We need the top cover of a hospital robot's cabinet, 200 a year. Positions are from the centre, x right, y forward; heights from the skin's top edge.

The skin's outline is 500 x 740 mm with 50 mm corners. Seven posts made to suit carry the roof from below, at (±90, ±270), (-144, ±108) and (120, 0). Locks inside reach 16 mm up.

On top go: a screen stand, with M4 screws at x = -163 and -125, y = ±90, and cables through 40 x 120 mm at (-135, 0); a camera hood, M4 at (±135, 322); its camera's 1/4 inch screw at (0, 327) and its 3 mm cable at (66, 327); a card reader with a 10 mm stub at (-170, -225); and a stop button and a key lock, both for 22.3 mm holes, at (-138, 255) and (-190, 175).

People lean on it, and disinfectant must run off.

A shallow dish in white ABS closes the cabinet without a joint. It is vacuum formed, which suits this size and number, and all its holes are cut on the router from above in one set-up.

The wall is 3.3 mm. Together with the seven posts that makes a top that people can lean on, because the load goes down into the ceiling. The lower edge sits 1 mm above the skin and the top at 25 mm along its right edge, where it is lowest, so the underside clears the locks by at least 5.7 mm.

The sides lean in by 8 degrees, which frees the part from the tool, and the edge is rounded to 18 mm, so liquid runs off them and no dirt corner forms. The top stays flat under all the fittings, but it falls by 1 degree to the right, because disinfectant would stand on a level top, over about 460 x 700 mm. Its left edge therefore lies at 33 mm, 8 mm above the right one.

The posts' designer is asked to make them longer than for a level top, by 1.9 mm at x = 120, 2.4 mm at 90, 5.6 mm at -90 and 6.5 mm at -144, and to cut their upper ends to the slope. The camera leans by the same 1 degree, which its software is asked to allow for.

M4 screws get 4.5 mm holes, the camera's screw 6.8 mm, the reader's stub and the camera's cable 12 mm, and the button and lock 22.3 mm. The screen's cables pass through an opening with 10 mm corners.

The model, in CadQuery:

```python
"""Roof; z is the height over the floor, and the skin's top edge lies at z = 1150."""

import cadquery as cq

SIDES = ENDS = (-1, 1)  # left and right; rear and front
WIDTH, LENGTH, CORNER = 500, 740, 50
ROOF_LOW, ROOF_TOP, ROOF_WALL, ROOF_EDGE, ROOF_DRAFT = 1151, 1175, 3.3, 18, 8  # ROOF_TOP is the height of the top's right edge
ROOF_FALL = (8, 460)  # the top's fall to the right, and the width over which it falls: 1 degree
PANEL_HOLE = 22.3
TRIPOD_HOLE = 6.8
POD_SCREWS = [(x, e * 90) for x in (-163, -125) for e in ENDS]
POD_WAY = (-135, 40, 120)  # x, width, length
ROOF_STOP_AT = (-138, 255)
READER_AT = (-170, -225)
READER_LEAD = 10
RELEASE_AT = (-190, 175)
BROW_Y = 322
BROW_SCREWS = [(s * 135, 0) for s in SIDES]
BROW_WAY = 66
BROW_CAMERA_Y = BROW_Y + 5
CLEAR = {3: 3.4, 4: 4.5, 5: 5.5, 6: 6.6, 8: 9}


def pad(width, length, r):
    """A rectangle with round corners."""
    return cq.Sketch().rect(width, length).vertices().fillet(r)


def level(z):
    return cq.Workplane("XY", origin=(0, 0, z))


def around(centre, points):
    return [(centre[0] + u, centre[1] + v) for u, v in points]


def roof_plane(inset=0):
    """The sloping top, or the plane that far under it."""
    fall, wide = ROOF_FALL
    plane = cq.Plane(origin=(wide / 2, 0, ROOF_TOP), xDir=(wide, 0, -fall), normal=(fall, 0, wide))
    return cq.Workplane(plane).workplane(offset=-inset)


def roof_form(inset=0):
    """A plan drawn up with draft, past the top, and trimmed to its slope, with a rounded edge; inset gives the face that far inside."""
    above = roof_plane(inset).rect(3 * WIDTH, 2 * LENGTH).extrude(100)
    return (
        level(ROOF_LOW)
        .placeSketch(pad(WIDTH - 2 * inset, LENGTH - 2 * inset, CORNER - inset))
        .extrude(2 * (ROOF_TOP - ROOF_LOW), taper=ROOF_DRAFT)
        .cut(above)
        .faces(">Z")
        .edges()
        .fillet(ROOF_EDGE - inset)
    )


ROOF_HOLES = {CLEAR[4]: POD_SCREWS + around((0, BROW_Y), BROW_SCREWS), TRIPOD_HOLE: [(0, BROW_CAMERA_Y)],
              READER_LEAD + 2: [READER_AT, (BROW_WAY, BROW_CAMERA_Y)], PANEL_HOLE: [ROOF_STOP_AT, RELEASE_AT]}


# Holes are cut from the height of the left edge down to the underside at the right edge
HOLE_TOP, HOLE_DEPTH = ROOF_TOP + ROOF_FALL[0], ROOF_FALL[0] + ROOF_WALL

pod_way = (
    level(HOLE_TOP - HOLE_DEPTH)
    .center(POD_WAY[0], 0)
    .rect(*POD_WAY[1:])
    .extrude(HOLE_DEPTH)
    .edges("|Z")
    .fillet(10)
)

roof = roof_form().cut(roof_form(ROOF_WALL)).cut(pod_way)
for d, points in ROOF_HOLES.items():
    roof = roof.cut(level(HOLE_TOP).pushPoints(points).circle(d / 2).extrude(-HOLE_DEPTH))

result = roof
```
